- Covers the open front of a chain case on a cable reel, so that hands and mud stay away from two roller chains.
- Datum: the reel's axis; y rearward, z up, x across from the machine's centreline.
- The case lies between an inner wall with its outer face at x = 342 and an outer wall from x = 590 to 600. At the front, the outer wall's edge is an arc of radius 336.
- Above, a removable cover of 4 mm sheet ends at z = 245, with its inner face at y = -231 and its outer face at y = -235.
- Below, a fixed sheet has its top face at z = 50 and its rear edge at y = -340. One chain runs forward under that height.
- No load beyond a knock or a hand. Wet and muddy.
- 30 a year.

The opening follows the outer wall's round edge, so the simplest guard is a strip rolled to the same radius. It lies on that edge and butts against the inner wall, and both seams are plain fillet welds.

I use 4 mm S355, cut to 258 mm wide to span from the inner wall to the outer wall's far face, and rolled to an inside radius of 336. It covers 36 degrees, from 135 to 171 measured from the rear over the top.

Its lower end stops about 5 mm from the fixed sheet's edge, and the chain passes below. Its upper end stops about 7 mm from the cover, which can still be lifted off. Neither gap admits a finger. There are no holes or folds.

The part in CadQuery (millimetres):

```python
"""Chain guard, about the reel's axis: x runs rearward, y up, and z across from the inner wall's outer face (the brief's y, z and x - 342)."""

import math
import cadquery as cq

SHEET = 4
WALL_X = 330
WALL_T = 12
WALL_OUT = WALL_X + WALL_T
CHAIN_WALL_X, CHAIN_WALL_T, CHAIN_WALL_R = 590, 10, 336
CHAIN_OUT = CHAIN_WALL_X + CHAIN_WALL_T


def sin(degrees):
    return math.sin(math.radians(degrees))


def cos(degrees):
    return math.cos(math.radians(degrees))


def polar(r, angle):
    return r * cos(angle), r * sin(angle)


def sector(inner, outer, start, end):
    """The section of a rolled sheet."""
    middle = (start + end) / 2
    return (
        cq.Workplane("XY")
        .moveTo(*polar(inner, start))
        .threePointArc(polar(inner, middle), polar(inner, end))
        .lineTo(*polar(outer, end))
        .threePointArc(polar(outer, middle), polar(outer, start))
        .close()
    )


def rolled_sheet(inner, t, arc, length):
    return sector(inner, inner + t, *arc).extrude(length)


CHAIN_CASE_W = CHAIN_OUT - WALL_OUT
CHAIN_GUARD_ARC = (135, 171)


def make_chain_guard():
    return rolled_sheet(CHAIN_WALL_R, SHEET, CHAIN_GUARD_ARC, CHAIN_CASE_W)


result = make_chain_guard()
```
